- Keeps a swinging aluminium hub from rubbing on a fixed steel plate.
- Datum: pivot axis, z = 0 at the plate's face.
- Plate: 36 mm diameter, does not turn.
- Hub: flat end face at z 1.5, from the 27 mm bore outward, at the bottom of a recess 38 mm in diameter.
- Spindle through the middle: 24 mm diameter.
- Pressed axially with about 250 N all the time; the hub swings through 36° at most, mostly in small strokes.
- Its thickness sets the height of a belt pulley, so it must wear slowly and evenly.
- No grease; some damp; -40 to 100 °C.
- 100,000 a year.

The load is light: the hub's face covers the ring from 27 to 36 mm, 445 mm², so 250 N gives 0.56 MPa. PA6 takes that dry, and a flat moulded ring is cheap.

The washer is 1.5 mm thick, to fill the gap. It has the plate's 36 mm diameter, so it is supported everywhere and clears the recess by 1 mm all round. The 24.4 mm hole leaves 0.2 mm round the spindle, enough to centre it without gripping.

Both sides are plain and alike, so it can't be fitted the wrong way up. It may turn or stand still; either face can do the sliding. The gate is at the rim, off both running faces.

CAD program (FreeCAD, mm):

```python
"""Thrust washer."""

import FreeCAD as App
import Part
from FreeCAD import Vector

PLATE_D = 36
WASHER_T = 1.5
WASHER_HOLE = 24.4

plate = Part.makeCylinder(PLATE_D / 2, WASHER_T)
hole = Part.makeCylinder(WASHER_HOLE / 2, WASHER_T + 2, Vector(0, 0, -1))

result = plate.cut(hole)
Part.show(result)
```
